Inside a rack power strip, each outlet needs an insulating base for its live parts. Heights are from the housing's back, positions from the outlet's axis.

The housing's floor is at 1.2 mm. A 5 × 1.2 mm earth bar lies on it along the centre. An earth clip, 3.5 mm wide with its top at 3.0 mm, crosses the bar at 45°. Two live bars, 5 × 1.5 mm, run 7.5 mm either side with undersides at 5.6 mm. Contacts 7 mm wide are welded on them, centred 6.7 mm across; they spread to 8 mm at the pins, 6.7 mm along.

A shutter, underside at 19.2 mm, turns 40° about the axis from the line of the pins, and needs a bearing, a closed stop and something to catch it when one probe tips it. It stands on a keel 2 mm deep. A torsion spring round the axis closes it, and needs a hold for its fixed leg. The outlet's front half has a floor underside at 25.4 mm and snap tabs 16.5 mm along, 11.8 mm across. Round the sweep of each shutter arm it also has a fence, 1.2 to 1.8 mm thick and up to 15.6 mm from the axis, which the base must take and place. The fences reach down to 17.4 mm, or 18.25 mm over the base's outer walls.

Pitch is 44 mm. A plug pushes with 100 N. Open paths from live to earth: 3 mm or more. V0, 125 °C ball test. 160,000 a year.

Polycarbonate V0 passes the ball test, and every feature faces forward or back, so a straight-pull mould makes it.

The live bars lie in two channels 7.4 mm wide with an unbroken 1.5 mm floor, so no path leads down to the clip. The channel walls also stop a skewed pin from overbending the contacts; near the pins they widen to 8.5 mm.

Two rails stand on the housing's floor. They carry the 100 N at about 1 MPa. Each has a 7 mm notch where the clip crosses at 45°. Cross-walls between them hold the earth bar down.

A 3 mm pivot rises from a deck at 17.2 mm, with two closed stops beside it. The deck lies 0.85 mm below the surface round it, so a tipped shutter arm drops behind that step. The middle is cored out from behind to keep the walls even. Barbs 0.9 mm proud hold the front half. The length is 43.9 mm, so neighbours do not bind.

The model, in FreeCAD:

```python
"""Carrier."""

import FreeCAD as App
import Part
from FreeCAD import Vector
from math import cos, radians, tan

DEPTH = 44.4
DRAFT = 0.5
WALL = 1.2
PITCH = 44
SEAM = 0.1
TURN = 45
WELL_DEPTH = 17.5
PIN_PITCH = 19
PIN = PIN_PITCH / 2 * cos(radians(TURN))  # a pin's offset along and across the strip
PLASTIC = 1.5
PANEL_T = 1.8
THIN = 1.2
PLAY = 0.2
GAP = 0.3
FLOOR_Z = DEPTH - WELL_DEPTH
CUP_Z = FLOOR_Z - PLASTIC
ROOT_R = 0.5
TAB_X = 16.5
BARB_WIDTH, BARB_HEIGHT, BARB_OUT, BARB_Z = 3.6, 2.4, 0.9, 12.5
BAR_WIDTH = 5
LIVE_T = 1.5
EARTH_T = 1.2
LIVE_Y = 7.5
LIVE_Z = 5.6
CONTACT_WIDTH = 7
FORK_BACK = -26.5
FORK_ROOT = -17.5
FORK_TIP = 3
FORK_PLAY = 0.5
LEAF_FOOT = 2.8
CLIP_T = 0.6
CLIP_Z = WALL + EARTH_T
CARRIER_LENGTH, CARRIER_WIDTH, CORE_WIDTH, CHANNEL_WIDTH = PITCH - SEAM, 23.8, 3.2, CONTACT_WIDTH + 2 * PLAY
CARRIER_Z, CORE_Z, DECK_Z = LIVE_Z - PLASTIC, 15.4, 17.2
FLARE_ROOM_WIDTH, FLARE_ROOM_Z, PAD_LENGTH = 8.5, 14.5, 10
RAIL_Y, RAIL_LENGTH, RAIL_NOTCH, SADDLE_X = 9, 42, 7, 16
GATE_AT, GATE_PAD = Vector(PIN, CARRIER_WIDTH / 2 + BARB_OUT, BARB_Z), 3
SHUTTER_R = 14
SHUTTER_TURN = 40
TOE = 3
HEEL = 4.4
RAMP_START = 5.6
KEEL_HEIGHT = 2
PIVOT_D = 3
FENCE_START = 7.4
FENCE_LEAD = 0.45
SHUTTER_Z = DECK_Z + KEEL_HEIGHT
STEP_Z = SHUTTER_Z - 1.15  # a plug tilted 5 degrees clears the step; one probe rocks the shutter 8.5, down to the deck
SPRING_R = 2
SPRING_WIRE = 0.5
SPRING_OUTSIDE = SPRING_R + SPRING_WIRE / 2

ORIGIN = Vector(0, 0, 0)
X_AXIS = Vector(1, 0, 0)
Z_AXIS = Vector(0, 0, 1)


def blocks(places, length, width, z, height, taper=0, turn=0):
    """Blocks that start at z with the given size and narrow with the taper; a negative height goes down."""
    shrink = abs(height) * tan(radians(taper))
    x, y = length / 2, width / 2
    solids = []
    for place in places:
        block = Part.makeWedge(
            -x, 0, -y, shrink - y, shrink - x,
            x, abs(height), y, y - shrink, x - shrink,
        )
        block.rotate(ORIGIN, X_AXIS, 90 if height > 0 else -90)
        block.translate(Vector(place[0], place[1], z))
        block.rotate(ORIGIN, Z_AXIS, turn)
        solids.append(block)
    return solids


def both_sides(y, x=0):
    """Two places, the second half a turn round the outlet's axis."""
    return [(x, y), (-x, -y)]


def flared(places, length, width, bottom, top):
    """Blocks of the given size at the bottom, widening with the draft up to the top."""
    spread = (top - bottom) * tan(radians(DRAFT))
    return blocks(places, length + 2 * spread, width + 2 * spread, top, bottom - top, DRAFT)


def drafted(outline, z, height):
    """A counter-clockwise, right-angled outline raised with the draft; cones round its inner corners."""
    inset = height * tan(radians(DRAFT))
    base = [Vector(x, y, z) for x, y in outline]
    following = base[1:] + base[:1]
    ends = []
    for i, corner in enumerate(base):
        before = Z_AXIS.cross(corner - base[i - 1]).normalize() * inset
        after = Z_AXIS.cross(following[i] - corner).normalize() * inset
        above = corner + Z_AXIS * height
        if before.cross(after).z > 0:
            ends.append([above + before + after])
        else:
            middle = above + (before + after).normalize() * inset
            ends.append([above + before, middle, above + after])
    faces, rim = [], []
    for i, corner in enumerate(base):
        if len(ends[i]) == 3:
            rim.append(Part.Arc(*ends[i]).toShape())
            faces.append(Part.makeLine(corner, ends[i][0]).revolve(corner, Vector(0, 0, -1), 90))
        start, end = ends[i][-1], ends[(i + 1) % len(ends)][0]
        rim.append(Part.makeLine(start, end))
        faces.append(Part.Face(Part.makePolygon([corner, following[i], end, start, corner])))
    faces.append(Part.Face(Part.makePolygon(base + base[:1])))
    faces.append(Part.Face(Part.Wire(rim)))
    return Part.makeSolid(Part.makeShell(faces))


def swept(grow, behind, bottom, taper):
    """The room that one arm of the shutter turns in, from the well's floor down; grown by behind at the toe, and by grow elsewhere."""
    depth, radius = CUP_Z - bottom, SHUTTER_R + 2 * PLAY + grow
    lean = depth * tan(radians(taper))
    profile = Part.makePolygon([
        Vector(FENCE_START + lean, 0, bottom),
        Vector(radius - lean, 0, bottom),
        Vector(radius, 0, CUP_Z),
        Vector(FENCE_START, 0, CUP_Z),
        Vector(FENCE_START + lean, 0, bottom),
    ])
    room = Part.Face(profile).revolve(ORIGIN, Z_AXIS, 360)
    for turn, y in ((TURN, PITCH / 2 - TOE - SEAM - behind), (TURN + SHUTTER_TURN, HEEL + grow - PITCH / 2)):
        room = room.common(blocks([(PITCH / 2, y)], PITCH, PITCH, CUP_Z, -depth, taper, turn)[0])
    return room


# The wall steps out round the flares
pads = both_sides(PIN, PIN)
pad_width = FLARE_ROOM_WIDTH + 2 * PLASTIC
pad_start, pad_end, pad_side = PIN - PAD_LENGTH / 2, PIN + PAD_LENGTH / 2, PIN + pad_width / 2
half = [
    (CARRIER_LENGTH / 2, CARRIER_WIDTH / 2),
    (pad_end, CARRIER_WIDTH / 2),
    (pad_end, pad_side),
    (pad_start, pad_side),
    (pad_start, CARRIER_WIDTH / 2),
    (-CARRIER_LENGTH / 2, CARRIER_WIDTH / 2),
]
outline = half + [(-x, -y) for x, y in half]
carrier = drafted(outline, BARB_Z, CUP_Z - BARB_Z)
carrier = carrier.fuse(
    blocks([(0, 0)], CARRIER_LENGTH, CARRIER_WIDTH, BARB_Z, CARRIER_Z - BARB_Z, DRAFT)
    + blocks(pads, PAD_LENGTH, pad_width, BARB_Z, CARRIER_Z - BARB_Z, DRAFT)
)
carrier = carrier.cut(blocks([(0, 0)], 2 * PITCH, 2 * PIN, DECK_Z, CUP_Z - DECK_Z))

# Channels for the bars and contacts; their walls keep the leaves from being overbent
carrier = carrier.cut(flared(both_sides(PIN), 2 * PITCH, CHANNEL_WIDTH, LIVE_Z, CUP_Z))
carrier = carrier.cut(flared(pads, 2 * (FORK_TIP + FORK_PLAY), FLARE_ROOM_WIDTH, FLARE_ROOM_Z, CUP_Z))

# Two ribs beside each bar place the contact's root
reach = FORK_PLAY + THIN / 2
rib_width = PLASTIC + 2 * GAP
rib_y = LIVE_Y - BAR_WIDTH / 2 - PLAY - rib_width / 2
ribs = both_sides(rib_y, PIN + FORK_BACK - reach) + both_sides(rib_y, PIN + FORK_ROOT + reach)
carrier = carrier.fuse(blocks(ribs, THIN, rib_width, LIVE_Z, LIVE_T + LEAF_FOOT - GAP, DRAFT))

# The walls are cut down to take and place the face's fences, and to the deck under the closed shutter: a rocked arm catches behind that step
room = swept(THIN + FENCE_LEAD, PANEL_T + FENCE_LEAD, STEP_Z, 3)
carrier = carrier.cut(room).cut(room.rotated(ORIGIN, Z_AXIS, 180))
carrier = carrier.cut(
    blocks(
        both_sides((HEEL + GAP) / 2, (SHUTTER_R + THIN) / 2),
        SHUTTER_R + THIN, HEEL + GAP, DECK_Z, STEP_Z - DECK_Z, turn=TURN,
    )
)

# The shutter's pivot, and its closed stops, which also take the spring's fixed leg
stop_length, stop_width = RAMP_START - SPRING_OUTSIDE, THIN + PLAY
stop_height = CUP_Z - SEAM - DECK_Z
pivot_top = PIVOT_D / 2 - stop_height * tan(radians(DRAFT))
carrier = carrier.fuse(Part.makeCone(PIVOT_D / 2, pivot_top, stop_height, Vector(0, 0, DECK_Z)))
carrier = carrier.fuse(
    blocks(
        both_sides(-TOE - stop_width / 2, SPRING_OUTSIDE - SEAM / 2 + stop_length / 2),
        stop_length, stop_width, DECK_Z, stop_height, DRAFT, TURN,
    )
)

# The middle is cored out from behind
core_top = CORE_WIDTH / 2 - (CORE_Z - CARRIER_Z) * tan(radians(DRAFT))
core = Part.Face(Part.makePolygon([
    Vector(-PITCH, -CORE_WIDTH / 2, CARRIER_Z),
    Vector(-PITCH, CORE_WIDTH / 2, CARRIER_Z),
    Vector(-PITCH, core_top, CORE_Z),
    Vector(-PITCH, -core_top, CORE_Z),
    Vector(-PITCH, -CORE_WIDTH / 2, CARRIER_Z),
])).extrude(Vector(2 * PITCH, 0, 0))
core_roots = [
    edge for edge in core.Edges
    if edge.BoundBox.ZMin > CORE_Z - 0.01 and edge.BoundBox.XLength > PITCH
]
core = core.makeFillet(ROOT_R, core_roots)
carrier = carrier.cut(core)

# Rails stand on the housing's floor, notched for the earth clip; two saddles hold the earth bar down
saddles = both_sides(0, SADDLE_X)
carrier = carrier.fuse(blocks(both_sides(RAIL_Y), RAIL_LENGTH, PLASTIC, CARRIER_Z, WALL - CARRIER_Z, DRAFT))
carrier = carrier.fuse(blocks(saddles, PLASTIC, 2 * RAIL_Y, CARRIER_Z, WALL - CARRIER_Z, DRAFT))
carrier = carrier.fuse(flared(saddles, PLASTIC, CORE_WIDTH + THIN, CARRIER_Z, CORE_Z + GAP))
carrier = carrier.cut(
    blocks(both_sides(RAIL_Y, -RAIL_Y), RAIL_NOTCH, 2 * PLASTIC, CLIP_Z + CLIP_T + SEAM, -CARRIER_Z)
)
carrier = carrier.cut(blocks([(0, 0)], PITCH, BAR_WIDTH + 2 * PLAY, CLIP_Z + SEAM, -CARRIER_Z))

# Barbs for the face's tabs
for side in (1, -1):
    root, tip = side * (CARRIER_WIDTH / 2 - PLAY), side * (CARRIER_WIDTH / 2 + BARB_OUT)
    x = side * TAB_X - BARB_WIDTH / 2
    barb = Part.Face(Part.makePolygon([
        Vector(x, root, BARB_Z),
        Vector(x, tip, BARB_Z),
        Vector(x, tip, BARB_Z + 0.5),
        Vector(x, root, BARB_Z + BARB_HEIGHT),
        Vector(x, root, BARB_Z),
    ]))
    carrier = carrier.fuse(barb.extrude(Vector(BARB_WIDTH, 0, 0)))

# A pad for the gate, whose vestige touches nothing here
carrier = carrier.fuse(
    Part.makeBox(GATE_PAD, BARB_OUT, PLASTIC, GATE_AT - Vector(GATE_PAD / 2, BARB_OUT, PLASTIC / 2))
)

result = carrier.removeSplitter()
Part.show(result)
```
